Two foam-filled wheels run side by side on each side of a towed sand sifter, and this part carries such a pair from the frame. Taking the frame's outer face as zero, a 25 mm square tube lies inward of it with a 16.5 mm hole through both walls, and a 2 mm skin with a 40 mm hole lies outward. Each wheel is 45 mm wide and has a fixed inner sleeve, 20 mm in bore and 46 long, which has to be clamped endwise, while the tyres must not touch the skin. A hard bump puts 1.7 kN on the pair. Sand and salt water reach everything; the yearly need is 20.

The axle is a cantilever, so the section at the frame decides the steel. The pair's middle lies 49.5 mm from the frame's face, and 1,700 x 49.5 = 84 Nm. On the 16.2 mm spigot that is 84,000 / 417 = 201 MPa. S235 would have little left; S355 has a good margin, and welds well.

The spigot passes through both walls of the tube and stands out 4 mm behind, so it can be welded at both. A 28 mm collar, 4 mm thick, meets the frame's face and holds the tyres about 2 mm clear of the skin.

The journal is 19.96 mm, an easy fit in the sleeves, and is masked when the frame is coated. Two sleeves take 92 mm. The journal ends 0.2 mm short of that, so a washer and an M8 screw in its tapped end clamp the sleeves and not the axle.

CAD program (FreeCAD, mm):

```python
"""Stub axle. z runs outward from the frame's side."""

import FreeCAD as App
import Part
from FreeCAD import Vector

TUBE = 25
TYRE_W = 45
AXLE_COLLAR = 4


def turned(profile):
    """Revolves corners (radius, z) about the z axis."""
    points = [Vector(r, 0, z) for r, z in profile]
    face = Part.Face(Part.makePolygon(points + points[:1]))
    return face.revolve(Vector(0, 0, 0), Vector(0, 0, 1), 360)


end = AXLE_COLLAR + 2 * TYRE_W + 2
axle = turned([(0, -TUBE - 4), (7.6, -TUBE - 4), (8.1, -TUBE - 3.5), (8.1, 0), (14, 0), (14, AXLE_COLLAR), (9.98, AXLE_COLLAR), (9.98, end - 1), (9.2, end - 0.2), (0, end - 0.2)])
axle = axle.cut(Part.makeCylinder(8 / 2, 2 * 20, Vector(0, 0, end - 0.2 - 20)))

result = axle
Part.show(result)
```
